Rear half of a washing drone's lower body. Positions in mm from the centre plane, the joint with the front half, and the deck's underside.

- Front half: joint 108 wide at the top, 84 at the belly, 87 deep.
- Deck, on foam squeezed to 2: screws 45 out; 25, 80 and 135 behind.
- Two arm spigots, 26 diameter, 25 long, M4 cross screws 8 inward, tops 18° back, a 2 mm O-ring 18 inward: flanges 60 out, 191 behind, 26 below, pointing 31° rearward and 3° up. Each carries 45 N, 284 outboard.
- Two 18 mm leg tubes: enter 64 out, 33 behind, 102 below, leaning 33° inward. Each carries 45 N, 118 outboard. They go 30 in, notched over 3 mm cross pins 25 in; their clamp collars take tapping screws 17 fore and aft.
- Power board: screws 28 out; 12 and 82 behind; 64 below.
- Radio: 39 out; 14 and 74 behind; 38 below.
- Belly: camera 148 behind, 12 mm beacon 124 behind, washing unit's M4 screws 16 out, 17 behind, in inserts 5 diameter and 6 long, on pads 93 below.
- Water jets. 100 a year; no large moulds.

The arms decide the structure. 45 N bends each socket with about 14 N m, too much to leave to a thin skin. I run the sockets inward and join them with two ties of 20 x 5 mm, above and below. Their centres are 31 mm apart, so each takes about 450 N, under 5 MPa. A box beam 28 mm wide and 22 high does the same between the leg sockets; holes in it let the powder out.

One thing in the arm sockets must change. On its way in, each spigot's O-ring slides over the two cross-screw holes, and their edges are drawn sharp: they can cut the ring and let water in. They need a 0.5 mm chamfer in the bore, deeper than the ring's squeeze of 0.4 mm.

With these braces inside, and no large mould, I sinter the hull in PA12, standing on end, with 2 mm walls. Bosses for tapping screws carry deck, board and radio. The deck's bosses stand 2 mm above the rim, so they set the foam's squeeze whatever the screws' torque.

At the joint a tongue reaches 13 mm into the front half. It takes six screws, four at the sides and two below, and gives the glue a lap instead of a butt edge.

The part in FreeCAD (millimetres):

```python
"""Rear hull. +y is forward and z up; the joint is at y = 40, the deck's underside at z = 294."""

import math
import FreeCAD as App
import Part
from FreeCAD import Vector

WALL = 2  # sintered nylon shells
PRINT_PLAY = 0.3
GLUE_PLAY = 0.2
BOSS_D, PILOT_D, PILOT_DEPTH = 7, 2.3, 10.5  # bosses for ST2.9 screws
CLEAR = {2.5: 2.9, 3: 3.4, 4: 4.5}  # ISO 273 clearance holes
KEY_D = 3  # ISO 2338 cross pins that clock the legs
BELLY_Z = 205
DECK_Z = 294
GASKET_GAP = 2
RIM_W = 5
BOW_Y = 166
SPLIT_Y = 40
LAP = 13
HULL = [(BELLY_Z, 42, -128, 142, (10, 16), (10, 16)), (220, 50, -135, 156, (15, 24), (15, 24)),
        (242, 52, -141, BOW_Y, (17, 27), (17, 27)), (276, 54, -150, BOW_Y, (20, 32), (20, 32)),
        (DECK_Z - GASKET_GAP, 54, -146, BOW_Y, (20, 32), (20, 32))]
CORNER_R = 6
PANEL_LINE = (1, 0.5)  # width, depth
TAIL_PANEL = (36, 28, 4)
SENSOR_PANEL = (77, 48, 8)
TIE, TIE_Z = (20, 5), 15.7  # ties above and below each pair of arm sockets
LEG_BEAM_Y, LEG_BEAM_W, LEG_BEAM_T, LEG_BEAM_TOP = 8, 28, 3, 227  # box beam between the leg sockets
LAP_Y, LAP_X, LAP_Z = SPLIT_Y + 7, 14, (231, 283)  # screws through the hull's lap
DECK_SCREWS = [(s * 45, y) for y in (-95, -40, 15) for s in (1, -1)]
NOSE_SCREWS = [(s * x, y) for x, y in ((45, 62), (45, 112)) for s in (1, -1)] + [(0, 155)]
POWER_Y = 20
POWER_Z = 230
POWER_HOLES = [(s * 28, y) for y in (-62, 8, 64) for s in (1, -1)]
RADIO_Y = -4
RADIO_Z = 256
RADIO_HOLES = [(s * 39, t * 30) for s in (1, -1) for t in (1, -1)]
BAR_EYE = 28
BAR_EYE_D = 11
BAR_SCREW = 15
BAR_WINDOW = (16, 7)
DOWN_BAR_Y = -108
LOW_BEACON_Y = -84
PANEL_HOLE_D = 12
FRONT = dict(at=(372, 284, 272), sweep=23, reach=302, cant=-10)
REAR = dict(at=(303, -297, 283), sweep=-31, reach=259, cant=18)
DIHEDRAL = 3
FLANGE_D = 35
FLANGE_X = -25
SPIGOT_D, SPIGOT_X, ROOT_SCREW_X, ROOT_SEAT = 26, -50, -33, 16.5
ARM_SOCKET_END = -68  # the hull's socket runs on through the skin all round
ARM_SOCKET_LEAD = 2  # ISO 3601-2 lead-in for the spigot's O-ring, under the spigot's flange
SKID_X = 181
SKID_Z = 11
TOE = 3.5
SPLAY = 33
STRUT_D = 18
STRUT_TO = 246
LEG_SEAT = 216
LEG_SOCKET_END = 260
LEG_KEY_L = 40
LEG_KEY_Z = 241
LEG_COLLAR_D = 26
LEG_EAR = 17
LEG_EAR_R = 4.5
MOUNT_TOP = 201
MOUNT_SCREWS = [(s * 16, y) for y in (23, 121) for s in (1, -1)]
GLAND_ANGLE = 20
X, Y, Z = Vector(1, 0, 0), Vector(0, 1, 0), Vector(0, 0, 1)
SIDES = (1, -1)


def facing(point, z_dir, x_dir=None):
    """A place whose z axis points along z_dir."""
    if x_dir is None:
        turn = App.Rotation(Z, z_dir)
    else:
        turn = App.Rotation(x_dir, z_dir.cross(x_dir), z_dir, "ZXY")
    return App.Placement(Vector(point), turn)


def pod_frame(arm, side):
    x, y, z = arm["at"]
    turn = App.Rotation(Z, 90 - side * (90 - arm["sweep"])) * App.Rotation(Y, -DIHEDRAL)
    return App.Placement(Vector(side * x, y, z), turn)


def hinge_frame(arm, side):
    """x runs out along the arm, z along its cross screws."""
    turned_over = (arm is FRONT) == (side > 0)
    roll = App.Rotation(X, 180 - arm["cant"] if turned_over else arm["cant"])
    return pod_frame(arm, side) * App.Placement(Vector(-arm["reach"], 0, 0), roll)


def hull_half_width(z):
    low, high = next((a, b) for a, b in zip(HULL, HULL[1:]) if a[0] <= z <= b[0])
    return low[1] + (high[1] - low[1]) * (z - low[0]) / (high[0] - low[0])


ARMS = [(arm, side) for arm in (FRONT, REAR) for side in SIDES]
HINGES = [hinge_frame(*arm) for arm in ARMS]
LEGS = [App.Placement(Vector(s * SKID_X, 0, SKID_Z),
                      App.Rotation(Z, 90 - s * (90 + TOE)) * App.Rotation(Y, -SPLAY)) for s in SIDES]
LEG_KEYS = [leg * facing((0, -s * LEG_KEY_L / 2, LEG_KEY_Z), Y * s) for leg, s in zip(LEGS, SIDES)]
LAP_SCREWS = ([facing((s * (hull_half_width(z) - 0.4), LAP_Y, z), X * s) for z in LAP_Z for s in SIDES]
              + [facing((s * LAP_X, LAP_Y, BELLY_Z + 0.4), Z * -1) for s in SIDES])


def placed(shape, places):
    """A copy of the shape at each place."""
    return [shape.transformed(place.toMatrix()) for place in places]


def rod(start, end, d):
    """A round bar, or a bore, between two points."""
    run = Vector(end) - Vector(start)
    return Part.makeCylinder(d / 2, run.Length, Vector(start), run)


def disc(d, z0, z1, at=(0, 0)):
    return rod((at[0], at[1], z0), (at[0], at[1], z1), d)


def block(length, width, height, x, y, z):
    """A box centred on x and y that stands on z."""
    return Part.makeBox(length, width, height, Vector(x - length / 2, y - width / 2, z))


def rounded(points, r):
    """A closed outline through the points with its corners rounded."""
    arcs = []
    for before, corner, after in zip(points[-1:] + points[:-1], points, points[1:] + points[:1]):
        u = (before - corner).normalize()
        v = (after - corner).normalize()
        half = u.getAngle(v) / 2
        run = r / math.tan(half)
        middle = corner + (u + v).normalize() * (r / math.sin(half) - r)
        arcs.append((corner + u * run, middle, corner + v * run))
    edges = []
    for arc, following in zip(arcs, arcs[1:] + arcs[:1]):
        edges.append(Part.Arc(*arc).toShape())
        edges.append(Part.LineSegment(arc[2], following[0]).toShape())
    return Part.Wire(edges)


def plan(row, inset=0, lift=0):
    """A shell's outline at one row: an oblong with cut and rounded corners."""
    z, half, rear, front, (rx, ry), (fx, fy) = row
    w, y0, y1, less = half - inset, rear + inset, front - inset, 0.5 * inset
    right = [(w - rx + less, y0), (w, y0 + ry - less), (w, y1 - fy + less), (w - fx + less, y1)]
    points = right + [(-x, y) for x, y in reversed(right)]
    return rounded([Vector(x, y, z + lift) for x, y in points], max(CORNER_R - inset, 1))


def skin(rows, inset=0, floor=0, roof=0):
    """The solid through a shell's rows; inset, floor and roof give the room inside it."""
    lifts = [floor] + [0] * (len(rows) - 2) + [-roof]
    return Part.makeLoft([plan(row, inset, lift) for row, lift in zip(rows, lifts)], True, True)


def screw_bosses(body, points, z0, z1, depth=PILOT_DEPTH):
    body = body.fuse([disc(BOSS_D, z0, z1, point) for point in points])
    return body.cut([disc(PILOT_D, z1 - depth, z1, point) for point in points])


def panel_line(body, place, outline):
    """A shallow seam round a panel of a shell; the place's z points out of the shell."""
    length, width, r = outline
    line, depth = PANEL_LINE

    def panel(inset):
        x, y = length / 2 - inset, width / 2 - inset
        corners = [Vector(-x, -y, -depth), Vector(x, -y, -depth), Vector(x, y, -depth), Vector(-x, y, -depth)]
        return Part.Face(rounded(corners, r - inset)).extrude(Vector(0, 0, 2 * depth))

    return body.cut(placed(panel(0).cut(panel(line)), [place]))


def camera_ports(body, place):
    """Hooded lens holes, the ranger's window and two screw holes for one stereo bar."""
    for s in SIDES:
        hood = Part.makeCone(8.5, 7.2, 2, Vector(s * BAR_EYE, 0, WALL - 0.5))
        body = body.fuse(placed(hood, [place]))
        body = body.cut(placed(disc(BAR_EYE_D + PRINT_PLAY, -1, 6, (s * BAR_EYE, 0)), [place]))
        body = body.cut(placed(disc(CLEAR[2.5], -1, 6, (s * BAR_SCREW, 0)), [place]))
    window = block(BAR_WINDOW[0] + PRINT_PLAY, BAR_WINDOW[1] + PRINT_PLAY, 6, 0, 0, -3)
    return body.cut(placed(window, [place]))


def hull_braces():  # they take the arms' and legs' moments across the body
    ties = []
    for hinge in HINGES[::2]:
        root = hinge.multVec(Vector((SPIGOT_X + ARM_SOCKET_END) / 2, 0, 0))
        for s in SIDES:
            ties.append(block(200, TIE[0], TIE[1], 0, root.y, root.z + s * TIE_Z - TIE[1] / 2))
    beam = block(200, LEG_BEAM_W, LEG_BEAM_TOP - BELLY_Z, 0, LEG_BEAM_Y, BELLY_Z)
    beam = beam.cut(block(200, LEG_BEAM_W - 2 * LEG_BEAM_T, LEG_BEAM_TOP - BELLY_Z - LEG_BEAM_T,
                          0, LEG_BEAM_Y, BELLY_Z))
    beam = beam.cut(rod((0, LEG_BEAM_Y - LEG_BEAM_W, BELLY_Z + 10),
                        (0, LEG_BEAM_Y + LEG_BEAM_W, BELLY_Z + 10), 10))  # lets the powder out
    inside = skin(HULL, WALL / 2, WALL / 2)
    return [brace.common(inside) for brace in ties + [beam]]


def hull():
    """The whole lower body with its arm and leg sockets, before it is parted."""
    body = skin(HULL).cut(skin(HULL, WALL, WALL, 3))
    body = body.cut(Part.Face(plan(HULL[-1], RIM_W)).extrude(Vector(0, 0, -4)))
    webs = []
    for x, y in DECK_SCREWS + NOSE_SCREWS:
        webs.append(block(7 if x else 2, 2 if x else 10, 11,
                          x * 1.1, y if x else y + 5, DECK_Z - GASKET_GAP - 0.5 - 11))
    body = body.fuse(webs)
    body = screw_bosses(body, DECK_SCREWS + NOSE_SCREWS, DECK_Z - 14, DECK_Z, 12)
    body = screw_bosses(body, [(x, POWER_Y + y) for x, y in POWER_HOLES], BELLY_Z + 1, POWER_Z)
    body = screw_bosses(body, [(x, RADIO_Y + y) for x, y in RADIO_HOLES], BELLY_Z + 1.5, RADIO_Z)
    body = body.fuse(hull_braces())
    body = body.fuse([disc(11, MOUNT_TOP, BELLY_Z + 7, point) for point in MOUNT_SCREWS])
    body = body.cut([disc(5, MOUNT_TOP, MOUNT_TOP + 8, point) for point in MOUNT_SCREWS])

    body = body.fuse(placed(rod((ARM_SOCKET_END, 0, 0), (FLANGE_X, 0, 0), FLANGE_D), HINGES))
    body = body.cut(placed(rod((ARM_SOCKET_END, 0, 0), (FLANGE_X + 12, 0, 0), SPIGOT_D + GLUE_PLAY), HINGES))
    throat = (SPIGOT_D + GLUE_PLAY) / 2
    lead = Part.makeCone(throat + ARM_SOCKET_LEAD * math.tan(math.radians(GLAND_ANGLE)), throat,
                         ARM_SOCKET_LEAD, Vector(FLANGE_X, 0, 0), X * -1)
    body = body.cut(placed(lead, HINGES))
    for s in SIDES:
        body = body.cut(placed(rod((ROOT_SCREW_X, 0, 0), (ROOT_SCREW_X, 0, s * 20), CLEAR[4]), HINGES))
        body = body.cut(placed(rod((ROOT_SCREW_X, 0, s * ROOT_SEAT), (ROOT_SCREW_X, 0, s * 20), 8.5), HINGES))

    collar = Part.Ellipse(Vector(0, LEG_EAR + LEG_EAR_R + 0.5, LEG_SEAT),
                          Vector(-LEG_COLLAR_D / 2, 0, LEG_SEAT), Vector(0, 0, LEG_SEAT))
    collar = Part.Face(Part.Wire([collar.toShape()])).extrude(Vector(0, 0, LEG_SOCKET_END - LEG_SEAT))
    body = body.fuse(placed(collar, LEGS))
    body = body.cut(placed(disc(STRUT_D + GLUE_PLAY, LEG_SEAT, STRUT_TO), LEGS))
    for s in SIDES:
        body = body.cut(placed(disc(PILOT_D, LEG_SEAT, LEG_SEAT + PILOT_DEPTH, (0, s * LEG_EAR)), LEGS))
    body = body.cut(placed(disc(KEY_D + 0.1, 0, LEG_KEY_L + 3), LEG_KEYS))
    return body.removeSplitter()


# The hull is parted to fit the sintering chamber
tongue = skin(HULL, WALL + 0.2, WALL + 0.2, 3.5)
tongue = tongue.common(block(200, LAP + 4, 100, 0, SPLIT_Y + LAP / 2 - 2, BELLY_Z))

band = skin(HULL, WALL / 2, WALL / 2, 3.5)
band = band.common(block(200, 5, 100, 0, SPLIT_Y - 3, BELLY_Z))
band = band.fuse(tongue)
band = band.cut(skin(HULL, 2 * WALL + 0.2, 2 * WALL + 0.2)).removeSplitter()

p = hull().common(Part.makeBox(400, 400, 400, Vector(-200, SPLIT_Y - 400, 0)))
p = p.fuse(band)
p = p.fuse(placed(disc(BOSS_D, -11, -2.6), LAP_SCREWS))
p = p.cut(placed(disc(PILOT_D, -PILOT_DEPTH - 1, 0), LAP_SCREWS))
p = camera_ports(p, facing((0, DOWN_BAR_Y, BELLY_Z + WALL), Z * -1, X))
p = panel_line(p, facing((0, (DOWN_BAR_Y + LOW_BEACON_Y) / 2, BELLY_Z), Z * -1, X), SENSOR_PANEL)
low, high = [Vector(0, row[2], row[0]) for row in HULL[2:4]]
p = panel_line(p, facing((low + high) * 0.5, X.cross(high - low), X), TAIL_PANEL)
p = p.cut(disc(PANEL_HOLE_D + GLUE_PLAY, BELLY_Z - 1, BELLY_Z + 3, (0, LOW_BEACON_Y)))

result = p.removeSplitter()
Part.show(result)
```
